- Closes the top of a floor-standing air unit used indoors and in marquees, in damp air.
- Datum: z = 0 at the top edges of the two side panels, y = 0 at the cabinet's front face, x = 0 at its middle.
- Side panels: outer faces at x = ±299, from y = 26 to 429. Each has M5 nuts flush in its outer face at y = 57 and 409, z = −12.
- Front panel: outer face at y = 0, top edge at z = −25.5.
- Rear panel: outer face at y = 430, top edge at z = −27.
- No working load. It comes off for service with a screwdriver.
- 300 a year.

The lid has to cover the sides' tops, meet the front and rear panels and come off easily. A shallow tray does all three. I fold it from 1 mm DC01 steel, laser cut and powder coated, since 300 a year pays for no press tool.

It is 600.6 × 430 mm outside. That leaves 0.3 mm a side over the side panels, enough for 70 µm of powder on both faces. The front rim is flush with the front panel and the rear rim with the rear panel.

The rims are 28 mm deep and the top stands 3 mm above the sides' edges. So the rim ends 0.5 mm above the front panel and 2 mm above the rear one. Four 6 mm holes, 15 mm below the top, take the M5 screws with play. The corners stay open, so the four flanges fold freely and need no welding.

The part in FreeCAD (millimetres):

```python
"""Lid, drawn upside down: z = 0 is its top face and z points down; y = 0 is its middle and y points to the front.

In the brief's datum a point lies at y = 215 - y and z = 3 - z.
"""

import FreeCAD as App
import Part
from FreeCAD import Vector

W, D, H = 600, 430, 1880
T, R, FIT = 1, 1, 0.3  # sheet, inside bend radius, and play a side where a cover laps over
SEAMS = (-0.5, 360, 1327, 1852)
SCREW_HOLE = 6


def rounded_block(w, length, high, z, radius):
    """A block standing on height z, centred in x and y, with its two lower edges along y rounded."""
    block = Part.makeBox(w, length, high, Vector(-w / 2, -length / 2, z))
    edges = [
        e
        for e in block.Edges
        if abs(e.CenterOfMass.y) < 1e-6 and abs(e.CenterOfMass.z - z) < 1e-6
    ]
    return block.makeFillet(radius, edges)


def channel(w, length, high):
    """Sheet w wide outside, on z = 0, with a flange bent up at each side (x)."""
    outer = rounded_block(w, length, high, 0, R + T)
    inner = rounded_block(w - 2 * T, length, high - T, T, R)
    return outer.cut(inner)


def pan(w, h, high):
    """A sheet of w x h outside, on z = 0, with flanges at its sides (x) and ends (y) and open corners."""
    flat_w, flat_h = w - 2 * (R + T), h - 2 * (R + T)
    sides = channel(w, flat_h, high)
    ends = channel(h, flat_w, high).rotated(Vector(0, 0, 0), Vector(0, 0, 1), 90)
    return sides.fuse(ends).removeSplitter()


rim = H - SEAMS[-1]
lid_screws = [
    Part.makeCylinder(SCREW_HOLE / 2, 2 * W, Vector(-W, D / 2 - y, 15), Vector(1, 0, 0))
    for y in (57, 409)
]
lid = pan(W + 2 * FIT, D, rim).cut(lid_screws)

result = lid
Part.show(result)
```
